Design the closing cover of a spring-applied, air-released brake. It backs the spring and limits how far the piston lifts.

Measured from the body's end face:
- Body: 130 mm outside, 110 mm bore, six M5 threads on 120 mm, 24 mm deep, for M5 x 30 screws.
- Spring: 76 mm outside, 54 mm inside, 92 mm long when free. It presses on the cover with 3.6 kN, and its other end sits on the piston 72 mm below the face. With the brake off its disc, the piston sits 4 mm lower.
- The piston carries a central boss, 52 mm across and 35.25 mm high, inside the spring.
- The piston must stop after lifting 1.5 mm.
- At 6 bar the piston pushes up with 5.4 kN in all.
- Air behind the piston must escape freely.

Indoor use, 36 a year.

One turned piece of 6061 does three jobs: lid, spring guide and piston stop.

The lid is 130 mm across and 8 mm thick, flush with the body. Six 5.5 mm holes take the M5 screws. At full air pressure each carries 5.4 / 6 = 0.9 kN.

The same screws press the spring and let it go, so they must be 30 mm long. With the brake off its disc, the free spring holds the lid 92 − 76 = 16 mm off the body, and 30 − 8 − 16 = 6 mm of each screw is in its thread. First take the brake off the disc while air holds it open. Then let the air out, and turn all six in or out evenly, a little at a time. Screws under 24 mm would let go while the spring still pushes, and the lid would fly off.

A solid boss reaches down inside the spring. At 52 mm across it has 1 mm of play all round in the 54 mm coil and keeps it central. Its length sets the stroke: 72 − 35.25 − 1.5 = 35.25 mm. The two bosses meet face to face, so the stop force goes straight into the cover and the spring is never driven solid.

A 3 mm vent sits 44 mm from the axis. That is outside the spring, which ends at 38 mm, and inside the bore at 55 mm, so neither covers it.

CAD program (build123d, mm):

```python
"""Brake cap."""

from math import cos, radians, sin
from build123d import *

BRAKE_D = 130
BRAKE_H = 119
BRAKE_PCD = 120
BRAKE_SCREWS = 6
BRAKE_CAP_T = 8
PISTON_Z = 37
PISTON_T = 10
BRAKE_LIFT = 1.5
BRAKE_SPRING = dict(wire=11, outer=76, active_coils=3, free_length=92, fitted_length=BRAKE_H - PISTON_Z - PISTON_T)  # 3.6 kN, ends ground, solid at 55; lifted off by 4.3 bar, or 4.8 with seal friction and a strong spring
SPRING_BOSS = (52, (BRAKE_SPRING["fitted_length"] - BRAKE_LIFT) / 2)
CLEAR = {3: 3.4, 4: 4.5, 5: 5.5, 6: 6.6, 8: 9, 10: 11, 12: 13.5, 16: 17.5}
X, Y, Z = Vector(1, 0, 0), Vector(0, 1, 0), Vector(0, 0, 1)
CUT = Mode.SUBTRACT
HANGING = (Align.CENTER, Align.CENTER, Align.MAX)


def polar(r, angle):
    return r * cos(radians(angle)), r * sin(radians(angle))


def circle_of(pcd, count, start=0):
    return [polar(pcd / 2, start + 360 * k / count) for k in range(count)]


def on(at, up, across=None):
    """The place at a point whose z axis points along up."""
    return Location(Plane(origin=at, z_dir=up, x_dir=across or (Y if abs(Vector(up).X) > 0.999 else (X - Vector(up) * Vector(up).X))))


def level(points, z, up=Z):
    return [on((x, y, z), up) for x, y in points]


def drill(d, depth, places):
    with Locations(*places):
        Cylinder(d / 2, depth, align=HANGING, mode=CUT)


def half_section(*points):
    """The outline of a turned piece from (radius, z) or (radius, z, chamfer)."""
    outline = []
    for before, point, after in zip(points[-1:] + points[:-1], points, points[1:] + points[:1]):
        corner = Vector(point[:2])
        outline += [corner + (Vector(other[:2]) - corner).normalized() * point[2] for other in (before, after)] if len(point) > 2 else [corner]
    with BuildSketch(Plane.XZ) as section:
        Polygon(*outline, align=None)
    return section.sketch


BRAKE_HOLES = circle_of(BRAKE_PCD, BRAKE_SCREWS, 30)

r, boss, low = BRAKE_D / 2, SPRING_BOSS[0] / 2, -SPRING_BOSS[1]
with BuildPart() as cap:
    revolve(half_section((0, low), (boss, low, 1), (boss, 0), (r, 0, 0.5), (r, BRAKE_CAP_T, 1), (0, BRAKE_CAP_T)), Axis.Z)
    drill(CLEAR[5], BRAKE_CAP_T, level(BRAKE_HOLES, BRAKE_CAP_T))
    drill(3, BRAKE_CAP_T, [Pos(44, 0, BRAKE_CAP_T)])  # vent

result = cap.part
```
